- Closes the belt drive at the rear of an electric cylinder, against fingers and dust.
- Datum: the lower pulley's axis and the mounting plate's rear face. The plate is 75 mm wide, from y = -37.5 to 123.
- The upper pulley's axis is at y = 80, ±2 mm; its flanges are 42 mm across. The belt is 40.5 mm wide over both spans.
- Shaft and hub reach 28.5 mm behind the face.
- Four M8 bolts on a 56.5 mm square round the lower axis pass through cover and plate. Their heads are 13 mm across and must clamp hard.
- Two M4 threads in the plate at (±14, 117).
- Tips of four M5 motor screws end flush with the face. The upper two are at (±26.5, 106.5), moving ±2 mm.
- 400 a year; no money for a mould or die.

With no tool to pay for, the cover is milled from 6061-T6 and painted. It is 35 mm deep with a 3 mm back, which leaves 3.5 mm behind the shaft's end. The side walls are 4 mm.

The M8 bolts must not crush a thin box. Each runs through a solid column, so its head presses on metal down to the plate. The columns swell outward as 17 mm bosses and inward until the pocket is 43.5 mm wide, 1.5 mm a side off the belt.

The pocket's corners have a 6.5 mm radius for a 12 mm cutter. Its roof is at y = 112, 1 mm above the motor screws at the top of their travel. In the rounded corners under 0.1 mm is left, which suffices only because the tips end flush. Above the roof, 10 mm of metal takes the two counterbored M4 screws.

CAD program (build123d, mm):

```python
"""Belt cover."""

import math
from build123d import *

CLEARANCE = {2.5: 2.9, 3: 3.4, 4: 4.5, 5: 5.5, 6: 6.6, 8: 9}
COUNTERBORE = {3: 6, 4: 7.5, 5: 9, 6: 10.5, 8: 13.5}
EDGE = 0.5  # broken edges and lead-ins
PILOT_PLAY = 0.06  # off every spigot's diameter
SPIGOT_LENGTH = 5  # of cap and block in the barrel
FRONT_SQUASH, REAR_SQUASH = 3, 4  # the polyurethane stop rings give a third of their length before metal meets metal
SEAL_SEAT = 5
PISTON_BODY, PISTON_PLAY = 40, 0.8
MAGNET_AT = 31.5
SLIDER_GAP = 0.3
NUT_FLANGE, NUT_ANGLES = 10, (45, 90, 135, 225, 270, 315)  # ball nut with the flange of DIN 69051 form B, of the make that has its grease port in a flat
RETAINER_NOSE = 2
RETAINER_PROUD = 3
SWITCH_OFFSET = 5  # beyond the magnet at each end of the stroke: a switch trips just past that end, and stays tripped up to the stop ring


class Frame:
    """The sizes of one frame: the first of each pair is frame 75, the second frame 56."""

    def __init__(f, column):
        def pick(*pair):
            return pair[column]

        # Caps and barrel
        f.width, f.corner = pick(75, 56), pick(6.5, 5)
        f.cap_length = pick(39, 28)  # front cap and bearing block alike
        # Frame 75 takes the flanges and feet of ISO 15552, size 63 (boss 45 d11, M8 on 56.5); frame 56 lies between two ISO sizes and takes the maker's own
        f.boss, f.boss_length = pick(44.85, 35.85), pick(14, 10)
        f.bolt, f.bolt_square = pick(8, 6), pick(56.5, 42)
        f.sleeve_head, f.sleeve_shank, f.sleeve_socket = pick(20, 15), pick(35, 25), pick(4, 3)
        f.sleeve_sunk = 1
        f.barrel, f.barrel_corner, f.barrel_length = pick(74, 55), pick(10, 8), pick(380, 278)
        f.barrel_thread = pick(20, 16)
        f.bore, f.seat = pick(63, 45), pick(68, 49)  # the profile is ordered with its bore to H11
        f.track, f.track_floor = pick(10, 9), pick(33.5, 24)  # anti-rotation grooves in the bore
        f.slot_at = pick(18.5, 14)
        f.plug_head, f.plug_hole, f.plug_length = pick(19, 14), pick(16, 11), pick(4.5, 4)
        f.breather_at, f.breather_flats, f.breather_height = pick(29, 21), pick(9, 7), pick(5, 4)
        f.breather, f.breather_thread = pick(6, 5), pick(8, 7)

        # Rod and its guide
        f.stroke = pick(300, 200)
        f.spare = pick(8, 7)  # from each end of the stroke to its stop ring; full speed with the payload going down takes 7.3 and 5.5 to stop
        f.rod, f.rod_out = pick(32, 25), pick(37, 27)
        f.rod_bore = pick(24, 17)
        f.fitting_length, f.flats, f.flats_length = pick(19, 14), pick(27, 21), pick(9, 7)
        f.eye, f.eye_pitch, f.eye_depth = pick(16, 12), pick(1.5, 1.25), pick(20, 14)  # takes a male rod end to ISO 12240-4
        f.stub, f.stub_length = pick(26, 20), pick(26, 18)  # the fitting's thread in the rod
        f.tail, f.tail_length, f.tail_bore = pick(27, 20), pick(22, 17), pick(21, 14)  # the piston's; short, but the peak thrust shears it by only 5 MPa
        f.wiper, f.wiper_length = pick(40, 32), 5
        f.bush, f.bush_length = pick(36, 28), pick(30, 20)  # wrapped bush to ISO 3547, in an H7 seat
        f.front_ring, f.front_ring_bore = pick(56, 42), pick(47, 35)

        # Piston, ball screw and bearings
        f.nose, f.nose_length, f.vent = pick(42, 30), pick(6, 4), pick(3, 2)
        f.slider_floor = pick(27.5, 19.5)
        f.air_hole, f.air_hole_at = 3.8, pick(24.5, 17)  # through the piston
        f.screw = pick(20, 12)
        f.nut, f.nut_length, f.nut_flange, f.nut_flats = pick(36, 24), pick(48, 42), pick(58, 40), pick(44, 30)
        f.nut_circle, f.nut_screw, f.nut_screw_length = pick(47, 32), pick(6, 4), pick(20, 18)
        f.tip, f.tip_groove, f.clip, f.support_length = pick(12, 8), pick(11.5, 7.6), pick(1, 0.8), pick(10, 6)  # DIN 471
        f.support_flute = pick(6, 3)
        f.rear_ring, f.throat = pick(35, 24), pick(24, 16)  # the ring's bore is that of the wall behind it
        f.journal, f.bearing, f.bearing_width = pick(15, 8), pick(35, 22), pick(11, 7)  # 7202 B and 708 A; the journals lie under the raceways' roots of 17 and 9.9
        f.abutment = pick(29, 17.5)  # bore of the nose that clamps the outer rings
        f.spacer, f.spacer_length = pick(20, 14), pick(10, 9)
        f.shaft_seal = pick(28, 22)
        f.retainer, f.retainer_circle = pick(54, 42), pick(44, 34)
        f.retainer_screw, f.retainer_screw_length = pick(4, 3), pick(12, 10)
        f.locknut, f.locknut_width, f.locknut_screw = pick(25, 16), pick(8, 7), pick(4, 3)  # M15 x 1 and M8 x 1
        f.drive, f.drive_at, f.drive_length = pick(12, 6), pick(12.5, 11), pick(28, 11)  # from the block's rear face
        f.kit_efficiency, f.idle = pick(0.97, 1), pick(0.25, 0.12)  # of belt or coupling; N m that the preloaded nut, the bearings and the lips drag

        # Servo motor, from its flange's face rearward
        f.motor, f.motor_flat, f.motor_flute = pick(66, 50), pick(21, 15), pick(8, 7)
        f.motor_ear, f.motor_flange, f.motor_stator = pick(8, 6), pick(24, 17), pick(100, 73)
        f.motor_shield, f.motor_brake, f.motor_length = pick(110, 81), pick(153, 113), pick(196, 145)
        f.motor_square, f.rim_screw_at = pick(67.5, 55), pick(18, 13.5)
        # Servo flanges and shaft ends as in IEC 60072: pilot 60, circle 75, shaft 14 x 30 (70 class); pilot 40, circle 63, shaft 9 x 20 (55 class)
        f.motor_circle, f.motor_screw, f.motor_screw_length = pick(75, 63), pick(5, 4), pick(20, 16)
        f.tie, f.tie_at = pick(3, 2.5), pick((29, 16), (22.2, 11))
        f.power_at, f.signal_at = pick(84, 63), pick(172, 129)
        f.elbow, f.elbow_foot, f.elbow_height, f.elbow_reach = pick(22, 16.5), pick(26, 20), pick(28, 21), pick(35, 26)
        f.motor_pilot, f.shaft, f.shaft_length = pick(60, 40), pick(14, 9), pick(30, 20)
        f.motor_bore, f.rotor, f.end_turns = pick(58, 44), pick(35, 26), pick(9, 7)
        f.motor_journal, f.motor_bearing, f.motor_bearing_width = pick(15, 10), pick(32, 22), pick(9, 6)  # 6002 and 6900
        f.motor_bearing_at = pick(5, 4)
        f.brake_length, f.brake_plate = pick(20, 15), pick(4, 3)
        f.board_at = f.motor_brake + pick(10, 8)
        f.lead_hole, f.power_lead, f.thin_lead = pick(13, 10), pick(3, 2), pick(1.5, 1.2)
        f.watts, f.torque, f.brake_torque = pick(600, 300), pick(1.91, 0.95), pick(3, 1.5)  # N m

        # Stations along the cylinder, from the front cap's face, with the rod retracted
        f.barrel_end = f.cap_length + f.barrel_length
        f.block_end = f.barrel_end + f.cap_length
        f.cap_end = f.cap_length + SPIGOT_LENGTH
        f.piston_at = f.cap_end + FRONT_SQUASH + f.spare + f.stroke
        f.nut_at = f.piston_at + PISTON_BODY
        f.rear_ring_proud = f.nut_screw + REAR_SQUASH  # the heads of the nut's screws stay clear of the block
        f.well_floor = f.nut_at + NUT_FLANGE + f.spare + f.rear_ring_proud
        f.rod_length = f.rod_out + f.piston_at - f.nose_length
        f.locknut_at = f.block_end + RETAINER_PROUD
        f.bearings_end = f.locknut_at - f.spacer_length
        f.bearings_at = f.bearings_end - 2 * f.bearing_width  # the ball screw's shoulder
        f.screw_tip = f.cap_end - f.nose_length - f.tail_length - EDGE  # where the ball thread ends
        f.home_switch = f.piston_at + MAGNET_AT + SWITCH_OFFSET
        f.end_switch = f.piston_at + MAGNET_AT - f.stroke - SWITCH_OFFSET
        f.shaft_seal_at = f.locknut_at - SEAL_SEAT
        f.bush_at = f.wiper_length - f.boss_length + 2

        # Sizes and patterns that follow
        f.spigot = f.seat - PILOT_PLAY
        f.piston = f.bore - PISTON_PLAY
        f.recess = f.nose + 2  # room ahead of the piston's nose at full stroke
        f.well = f.nut_flange + 2  # takes the nut's flange and its screws at the other end
        f.register = f.tail + 0.5  # the rod's bore on the piston's pilot
        f.pocket_floor = PISTON_BODY + NUT_FLANGE - f.nut_length - 1
        f.sleeve_seat = f.sleeve_head + f.sleeve_sunk
        f.slider_height = f.track_floor - SLIDER_GAP - f.slider_floor
        f.retainer_length = f.spacer_length - RETAINER_NOSE
        f.retainer_sunk = f.retainer_screw + EDGE
        f.bolts = grid(f.bolt_square, f.bolt_square)
        f.nut_holes = polar(f.nut_circle, NUT_ANGLES)
        f.retainer_holes = polar(f.retainer_circle, (45, 135, 225, 315))
        f.motor_holes = polar(f.motor_circle, (45, 135, 225, 315))
        f.air_holes = polar(2 * f.air_hole_at, (0, 180))
        f.support = f.rod_bore - 0.4
        f.support_flutes = polar(f.support + f.support_flute / 2, (45, 135, 225, 315))
        a, b = f.tie_at
        f.ties = [(a, b), (-b, a), (-a, -b), (b, -a)]


def grid(across, up):
    return [(-across / 2, -up / 2), (across / 2, -up / 2), (across / 2, up / 2), (-across / 2, up / 2)]


def polar(circle, angles):
    return [(circle / 2 * math.cos(math.radians(a)), circle / 2 * math.sin(math.radians(a))) for a in angles]


F75, F56 = Frame(0), Frame(1)
COVER_WIDTH, COVER_TOP, COVER_DEPTH, COVER_CORNER, COVER_BOSS, COVER_BLEND = 69, 122, 35, 6, 17, 4.5
COVER_WALL, COVER_BACK, COVER_ROOF, COVER_INNER_BOSS, COVER_FILLET = 4, 3, 112, 13, 6.5  # the roof clears the tips of the motor's upper screws
COVER_SCREW = 4
COVER_SCREW_SUNK = 6
COVER_SCREWS = [(-14, 117), (14, 117)]


def end_edges(part, z):
    """The outer edges of the flat face at z."""
    return part.faces().filter_by(Plane.XY).filter_by_position(Axis.Z, z - 0.01, z + 0.01).sort_by(SortBy.AREA)[-1].outer_wire().edges()


def facing_rear(points, z):
    return [Location((x, y, z)) for x, y in points]


def cover_outline():
    """The box with the four bosses that carry the rear bolts."""
    with BuildSketch() as outline:
        with Locations((0, -COVER_WIDTH / 2)):
            RectangleRounded(COVER_WIDTH, COVER_TOP + COVER_WIDTH / 2, COVER_CORNER, align=(Align.CENTER, Align.MIN))
        with Locations(*F75.bolts):
            Circle(COVER_BOSS / 2)
        feet = [v for v in outline.vertices() if any(abs(math.dist((v.X, v.Y), b) - COVER_BOSS / 2) < 0.01 for b in F75.bolts)]
        fillet([v for v in feet if abs(max(abs(v.X), -v.Y) - COVER_WIDTH / 2) < 0.01], COVER_BLEND)
    return outline.sketch


def cover_pocket():
    """The room for pulleys and belt; its walls swell inward round the rear bolts."""
    side, bolt = COVER_WIDTH / 2 - COVER_WALL, F75.bolt_square / 2
    waist = bolt - COVER_INNER_BOSS / 2
    foot = COVER_INNER_BOSS / 2 + side - waist
    half = [(bolt - foot, -side), (side, foot - bolt), (side, bolt - foot), (waist, waist), (waist, 2 * bolt - waist), (side, bolt + foot), (side, COVER_ROOF)]
    with BuildSketch() as pocket:
        Polygon(*half, *[(-x, y) for x, y in half[::-1]], align=None)
        fillet(pocket.vertices(), COVER_FILLET)
    return pocket.sketch


a, b = F75, F56

with BuildPart() as cover:
    extrude(cover_outline(), COVER_DEPTH)
    chamfer(end_edges(cover, COVER_DEPTH), EDGE)
    extrude(cover_pocket(), COVER_DEPTH - COVER_BACK, mode=Mode.SUBTRACT)
    with Locations(*facing_rear(F75.bolts, COVER_DEPTH)):
        Hole(CLEARANCE[F75.bolt] / 2)
    with Locations(*facing_rear(COVER_SCREWS, COVER_DEPTH)):
        CounterBoreHole(CLEARANCE[COVER_SCREW] / 2, COUNTERBORE[COVER_SCREW] / 2, COVER_SCREW_SUNK)

result = cover.part
```
